An instrument's cable plugs onto four flat blades that stand in a plastic base. This part is the earth blade, and it also has to stop the plug from going on the wrong way round. The datum is the base's front face.

- The base is 8 mm thick and moulded. The blade stands 9 mm off the plug's axis, flat side outward.
- In front, the blade passes a 1.6 mm gasket and enters a slot of 6.8 × 1.2 mm. The slots for the other three poles are 5.3 × 1.2 mm.
- A spring contact, 5 mm wide, presses on the outer face with about 2.7 N, 6.7 mm in front of the datum. The socket is free to a depth of 15 mm.
- Behind the base, a thin stranded earth wire is soldered on.
- Plugging and unplugging must not loosen the blade.
- Indoor industrial air, -10 to 65 °C.
- 20,000 a year.

A flat part with a spring contact on one side and a soldered wire at the other end suits stamping. I blank it from 0.8 mm brass strip and tin it, for the contact and for the solder.

The width does the coding. At 6.3 mm the blade enters its own 6.8 mm slot with 0.25 mm to spare on each side, but is 1 mm too wide for the other three.

It stands 11 mm out of the base, so it reaches about 4 mm past the line where the spring touches. Its front corners are cut off by 1 mm to find the slot.

The full width continues 2 mm into the base, then steps down to a 3.4 mm tail. The two shoulders bear on the plastic when the plug is pushed on. The base is moulded round the blade, so a 1.5 mm hole in the tail, 4 mm behind the datum, fills with plastic and holds the blade when the plug is pulled off.

The tail ends 5 mm behind the base, with a second 1.5 mm hole for the wire.

The model, in build123d:

```python
"""Earth blade. Wider, so that the plug goes on one way only."""

from build123d import *

COLLAR_LIP = 2
BASE_L = COLLAR_LIP  # how far the full width runs into the base
BLADE_T = 0.8
EARTH_W = 6.3
BLADE_L = 11
TAIL_W, TAIL_L, TAIL_HOLE = 3.4, 13, 1.5
TAIL_HOLES = [(0, -4), (0, 1.8 - TAIL_L)]  # one keys the blade in the nylon, one takes the wire


def blade_blank(width):
    with BuildSketch() as blank:
        with Locations((0, (BLADE_L - BASE_L) / 2)):
            Rectangle(width, BLADE_L + BASE_L)
        chamfer(blank.vertices().group_by(Axis.Y)[-1], 1)
        with Locations((0, -TAIL_L / 2)):
            Rectangle(TAIL_W, TAIL_L)
        with Locations(*TAIL_HOLES):
            Circle(TAIL_HOLE / 2, mode=Mode.SUBTRACT)
    return blank.sketch


width = EARTH_W

with BuildPart() as blade:
    extrude(blade_blank(width), amount=BLADE_T)

result = blade.part
```
